In a 21 kW oven burner, natural gas and air mix on their way through the oven's insulated end wall to the flame. This part leads them there. Along the burner's axis, with the wall's outer face at 0, an air box begins 26.5 mm outside; its face is 60 mm high and has a 32 mm hole on the axis. Inside, a flame tube of 97 mm bore opens at 155 mm, and the flame should stand about 40 mm within it. The port through the wall is 57 mm wide and reaches 30.5 mm above the axis; an electrode passes 31.5 mm below it. The burner must draw out through that port. The inner end reaches about 450 °C. 200 a year.

The port decides the diameter. A 50 mm tube leaves 3.5 mm at each side and 6.5 mm above the electrode, so it slides out without catching. With a 1.5 mm wall its bore is 47 mm. The gas and about half its air make some 3.4 l/s, which is 2 m/s in that bore: slow enough to lose little of the jet's weak suction.

The tube is 221.5 mm long. It starts at the air box and ends 195 mm inside the wall, 40 mm into the flame tube. A flame holder is welded on that end, and a mounting flange where the tube passes the wall. The inner end stays free, since it grows by about 1.5 mm when hot.

Stock 304 tube stands 450 °C without scaling. It is sawn square, and needs no holes or bends. The 1.5 mm wall is thick enough to weld to the heavier flange without burning through.

CAD program (CadQuery, mm):

```python
"""Burner tube, drawn along z from its inner end, 195 mm inside the wall's outer face, toward the air box.

BURNER_X is measured from the oven's middle, where that face lies at 625.
"""

import cadquery as cq

BURNER_D, BURNER_WALL, BURNER_X = 50, 1.5, (430, 651.5)

d = BURNER_D
wall = BURNER_WALL
length = BURNER_X[1] - BURNER_X[0]

result = cq.Workplane("XY").circle(d / 2).circle(d / 2 - wall).extrude(length)
```
